This part closes the top of an ion pump's vacuum body and carries the inlet neck. Taking the inlet axis and the part's underside as datum, it rests on walls 2.5 mm thick, whose inner faces are 119 mm apart across and 224 mm apart lengthwise; the neck is a 101.6 mm tube with a 2 mm wall, and its lower end lies 9.5 mm up. It is welded to the walls last, with the neck already on it, when no torch can reach inside, and the seams must leave no crevice open to the vacuum. It bears 1 bar from outside, a 350 °C bake, and 180 N through the neck when the pump hangs. Make 400 a year.

The seam at the rim has to be made from outside and still be sound within; the neck's is made beforehand, with both sides in reach.

At the rim it measures 225 × 120 mm, so it laps only 0.5 mm onto the walls. This leaves an open corner, which the torch melts right through.

At the neck, a collar is drawn up from the plate, 101.6 mm outside and 7 mm above the top face, and the neck butts onto it. A butt weld melted right through leaves no crevice, as a tube lapped into a plain hole could. The bend has a 5 mm radius, two thicknesses, so the sheet doesn't tear; 2 mm of straight collar remain for the weld.

The material is 304L, 2.5 mm thick like the walls, so that the edges melt evenly. The blank is laser cut with a pilot hole, the collar is pressed, and the outline is trimmed afterwards, since drawing pulls the sheet.

The part in OpenSCAD (millimetres):

```openscad
// Top plate.

$fn = 192;

NECK_D = 101.6;
COLLAR_R = 5;
COLLAR_H = 7;
TOP_LAP = 0.5;  // of the top plate on the walls: an open corner, which is welded right through
WALL = 2.5;
BODY_L = 224;
PLENUM_W = 124;
TOP_L = BODY_L + 2 * TOP_LAP;
TOP_W = PLENUM_W - 2 * (WALL - TOP_LAP);

eps = 0.01;

function arc(centre, r, from, to, steps = 24) =
    [for (i = [0 : steps])
        let (a = from + (to - from) * i / steps)
        centre + r * [cos(a), sin(a)]];

// The section of the collar: bent sheet, with COLLAR_R as its inside radius.
module collar_section() {
    bend = [NECK_D / 2 + COLLAR_R, WALL + COLLAR_R];
    rim = NECK_D / 2 + COLLAR_H + eps;  // runs into the plate
    top = WALL + COLLAR_H;
    polygon(concat(
        arc(bend, COLLAR_R + WALL, 180, 270),
        [[rim, 0], [rim, WALL]],
        arc(bend, COLLAR_R, 270, 180),
        [[NECK_D / 2, top], [NECK_D / 2 - WALL, top]]
    ));
}

union() {
    linear_extrude(WALL)
        difference() {
            square([TOP_L, TOP_W], center = true);
            circle(NECK_D / 2 + COLLAR_H);
        }

    // the drawn collar that the neck stands on
    rotate_extrude()
        collar_section();
}
```
